Inside a robot's forearm two motor control boards need a carrier. Positions are given along the forearm from the elbow axis (x) and up or down from its middle (z).

The casting offers four posts with M4 threads at x 170 and 240, z ±44, all in one plane. Its inner walls are at z ±54.

Each board measures 48 mm along x and 70 mm along z, with fixing holes at 40 x 62 mm. Their centres are at x 177 and 243, z 0. They stand on M3 spacers, 8 and 12 mm high, with male threads at the foot.

Two motors lie behind the carrier. The leads of the front one leave its board toward the elbow and must drop straight back at about x 205. The arm shakes and stops hard. Build rate: 1,500 arms a year, one carrier each.

All posts lie in one plane, so the tray stays flat: laser-cut DC01 steel, tapped and zinc plated, with no bend to pay for.

The spacers screw straight into the sheet. At 3 mm thick it gives an M3 thread six turns, and it is stiff enough for two light boards on four screws.

The main field runs from x 151 to 268 and z ±37, just past the boards' outer holes. Only four tabs reach out to z ±49 for the post screws. That leaves 5 mm to the forearm's walls, and open space beside the tray for cables.

A window 44 x 56 mm in the middle, centred at x 205, lets the front board's leads drop through to their motor. It passes close to four of the tapped holes, with as little as 1.5 mm of metal left between. That is the tray's thinnest place, and acceptable because those threads hold only the boards.

The part in OpenSCAD (millimetres):

```openscad
// Board tray, drawn flat: x runs along the forearm from the elbow axis, y stands for the forearm's z, and the sheet rests on the posts at z = 0.

$fn = 96;

CLEAR_M4 = 4.5;
TAP_D = 3;
THICK_SHEET = 3;
SERVO_SCREWS = [for (x = [31, -31], y = [20, -20]) [x, y]];
TRAY_BOARDS = [177, 243];  // J6, J5
TRAY_SCREWS = [for (x = [170, 240], z = [44, -44]) [x, z]];

CORNER_R = 3;
EDGE = [
    [151, 37], [160, 37], [164, 49], [176, 49], [180, 37],
    [230, 37], [234, 49], [246, 49], [250, 37], [268, 37]
];

WINDOW = [44, 56];
WINDOW_R = 6;
WINDOW_AT = [205, 0];


module disc(d, spots) {
    for (p = spots)
        translate(p) circle(d = d);
}


// Rounds the outer and the inner corners alike.
module rounded(r) {
    offset(r = -r) offset(r = 2 * r) offset(delta = -r) children();
}


module oblong(size, radius) {
    offset(r = radius)
        square([size[0] - 2 * radius, size[1] - 2 * radius], center = true);
}


module outline() {
    rounded(CORNER_R)
        polygon(concat(
            [for (p = EDGE) [p[0], -p[1]]],
            [for (i = [len(EDGE) - 1 : -1 : 0]) EDGE[i]]
        ));
}


linear_extrude(THICK_SHEET)
    difference() {
        outline();
        translate(WINDOW_AT) oblong(WINDOW, WINDOW_R);
        disc(CLEAR_M4, TRAY_SCREWS);
        disc(TAP_D, [for (x = TRAY_BOARDS, s = SERVO_SCREWS) [x + s[1], s[0]]]);
    }
```
